Spray mist creeps along the hollow arms of a drone into the hub with its electronics. I want each arm closed round its leads. The arm's bore there is 26 mm and narrows to 20 mm at a shoulder, against which the part can be pushed. From the bore's axis, two power leads of 3.5 mm lie 5.5 mm down and 2 mm to either side; a signal lead of 2 mm lies 2.3 mm down, in the middle. The leads move slightly when the arm is folded, and must not chafe. It carries no load. 1,200 a year.

Something soft that grips bore and leads by itself is enough, so this is a disc of foam, 6 mm thick, cut by water jet. It is 27 mm across, 1 mm over the bore, and holds by that squeeze against the shoulder.

Three separate lead holes would leave webs of only 0.4 mm between the power leads and 0.9 mm beside the signal lead. Such webs tear. So the triangle between the three centres is cut out too, and the holes become one opening with three lobes. Between the lobes stay tongues of foam, as narrow at their tips as the webs were. They are free to give, but a steel rule, itself about 0.7 mm thick, can't be bent round them; a fine water jet can cut them. Each lobe is 0.1 mm wider than its lead. A small gap stays in the middle, which lets only a little mist through but won't stop a jet of water.

The model, in CadQuery:

```python
"""Root bung. Pushed against the shoulder in the arm's root, it closes on the three leads and keeps spray out of the hub; x points up, and z outward along the arm."""

import cadquery as cq

SLIP = 0.1  # a lobe is so much wider than its lead
ROOT_BORE = 26
LEAD_D, SIGNAL_D, LEAD_LANES = 3.5, 2, [(2, -5.5), (-2, -5.5), (0, -2.3)]  # plus, minus and signal: across and up from the arm's axis
BUNG_T, BUNG_GRIP = 6, 1  # foam shuts the root round the leads

bung = cq.Workplane("XY").circle((ROOT_BORE + BUNG_GRIP) / 2).extrude(BUNG_T)
for (y, x), d in zip(LEAD_LANES, (LEAD_D, LEAD_D, SIGNAL_D)):
    bung = bung.cut(cq.Workplane("XY").center(x, y).circle((d + SLIP) / 2).extrude(BUNG_T))
bung = bung.cut(cq.Workplane("XY").polyline([(x, y) for y, x in LEAD_LANES]).close().extrude(BUNG_T))

result = bung
```
